- Job: turns with a drone's motor and draws cooling air up through it, out at the rim.
- Datum: the top face of the motor bell's hub, z = 0, on the shaft's axis.
- The hub has two flats and round ends. At its top it measures 24.6 x 13.6 mm, and it widens slightly downward.
- The bell's rim, 61 to 68 mm across, has its top face at z = -6. The bell is open between its spokes.
- A propeller hub is screwed down on z = 0 and covers the middle.
- Up to 5,800 rpm. Half the motors turn clockwise and half anticlockwise; one part must serve both.
- Wet air with some dust, next to a warm motor.
- Yearly need: 24,000.

One part has to work in both senses, so its 18 blades are straight and radial. Curved blades would move more air one way and less the other.

The blades hang under a 1.6 mm disc of 68 mm diameter. They are 14 mm long, 1.2 mm thick and 4.4 mm high, and stand on the bell's rim. The propeller hub closes the stack from above, so the fan is held without screws. A hole of 24.9 x 13.9 mm fits over the hub's flats and drives it, with little more than 0.1 mm of play a side.

At 5,800 rpm the rim moves at 21 m/s. A spinning ring of this nylon then sees about 0.6 MPa, so strength is no issue. I use glass-filled PA6 because it stays stiff beside a warm motor. All blades point one way and lean 1°, so the mould opens in a straight pull.

The part in CadQuery (millimetres):

```python
"""Motor fan. The brief's z = 0, the top of the bell's hub, lies here at z = HUB_Z."""

import cadquery as cq

MOTOR_D = 68
FAN_Z = 41
HUB_Z = 47
BELL_HUB_D = 25
BELL_FLATS = 17


def level(z):
    return cq.Workplane("XY", origin=(0, 0, z))


def spun(points):
    """A round piece about z, from its (radius, z) section."""
    return cq.Workplane("XZ").polyline(points).close().revolve(360, (0, 0), (0, 1))


def bell_hub(plane, grow=0):
    """The bell's hub, whose flats drive the fan."""
    return plane.slot2D(BELL_HUB_D + grow, BELL_FLATS + grow - 3, 90)


disc = HUB_Z - 1.6
part = spun([(0, disc), (MOTOR_D / 2, disc), (MOTOR_D / 2 - 0.05, HUB_Z - 0.6), (MOTOR_D / 2 - 0.7, HUB_Z), (0, HUB_Z)])
blades = level(disc).polarArray(26.5, 0, 360, 18).rect(14, 1.2).extrude(FAN_Z - disc, taper=1)

result = part.union(blades).cut(bell_hub(level(disc), -0.1).extrude(2))
```
